A transport robot's drive wheels move up and down on upright rods. Six rods stand in each robot, 9,000 a year; two of the six only brace the bracket on top.

Heights count from the floor of the rod's socket.
- Socket: 20 mm bore, 6 mm deep, in an aluminium floor 25 mm thick below it, with a 9 mm hole countersunk from underneath.
- Top bracket: 8 mm steel, underside at 146 mm, 11 mm hole over the rod.
- A linear ball bearing, 20 mm bore and 80 mm long, runs on the rod between 12 and 112 mm.
- Bending moment up to 30 N m.
- At assembly the bracket sits 32 mm too high on slack springs. Fitters with hand tools must draw it down against 170 N per rod, and let it up again just as safely.
- Dry indoor air, some dust.

Balls run directly on the rod, so it must be hard, round and smooth. Ground, hardened shafting comes that way; it only needs cutting to 146 mm, 1 mm chamfers and a thread in each end.

The foot has an M8 thread 18 mm deep, for a countersunk screw from under the floor. The top has M10, 50 mm deep, and that depth does the spring work. A 55 mm screw through the 8 mm bracket reaches 47 mm into the rod. With the bracket 32 mm high it already holds by 15 mm, so it can pull the springs down, and on the way out it still holds when they go slack.

The long thread hardly weakens the rod. A 20 mm section with a 10 mm hole has a modulus of 736 mm³, so 30 N m gives 41 MPa. About 70 mm between the two holes stays solid.

The part in build123d (millimetres):

```python
"""Guide rod. The top bracket's long screws are 15 into its thread before they load the springs: they draw the bracket down, and let it up again until the springs are slack."""

import math
from functools import cache
from build123d import *

LOW = (Align.CENTER, Align.CENTER, Align.MIN)
PITCH = {3: 0.5, 4: 0.7, 5: 0.8, 6: 1, 8: 1.25, 10: 1.5, 12: 1.75}  # ISO 261 coarse
ROD_D = 20
ROD_SOCKET = 6
BRACKET_Z = 196
ROD_FOOT_TAP, ROD_TOP_TAP = (8, 18), (10, 50)  # thread and depth
PAD_Z = 56


def tan(degrees):
    return math.tan(math.radians(degrees))


def outline(points, radius=0.0, inset=0.0):
    """A polygon with round corners."""
    turn = sum(a[0] * b[1] - a[1] * b[0] for a, b in zip(points, points[1:] + points[:1]))
    with BuildSketch() as shape:
        Polygon(*(points if turn > 0 else points[::-1]), align=None)
        if radius:
            fillet(shape.vertices(), radius)
        if inset:
            offset(amount=-inset, kind=Kind.INTERSECTION)
    return shape.sketch


def turned(points):
    """A profile of (radius, z) points, revolved about z."""
    with BuildPart() as part:
        with BuildSketch(Plane.XZ):
            add(outline(points))
        revolve(axis=Axis.Z)
    return part.part


@cache
def tapped(d, depth):
    """A blind tapped hole down from z = 0, with the rest of its core hole."""
    core, deep = (d - PITCH[d]) / 2, depth + 2 * PITCH[d]
    return turned([(0, 1), (d / 2, 1), (d / 2, -depth), (core, -depth), (core, -deep), (0, -deep - core * tan(20))])


def facing(at, way):
    """A place whose z points along way."""
    return Plane(at, z_dir=way).location


ROD_L = BRACKET_Z - PAD_Z + ROD_SOCKET


def rod(length):
    """Ground shafting, tapped at its foot."""
    with BuildPart() as part:
        Cylinder(ROD_D / 2 - 0.01, length, align=LOW)
        chamfer(part.edges().filter_by(GeomType.CIRCLE), 1)
        with Locations(facing((0, 0, 0), (0, 0, -1))):
            add(tapped(*ROD_FOOT_TAP), mode=Mode.SUBTRACT)
    return part.part


with BuildPart() as part:
    add(rod(ROD_L))
    with Locations((0, 0, ROD_L)):
        add(tapped(*ROD_TOP_TAP), mode=Mode.SUBTRACT)

result = part.part
```
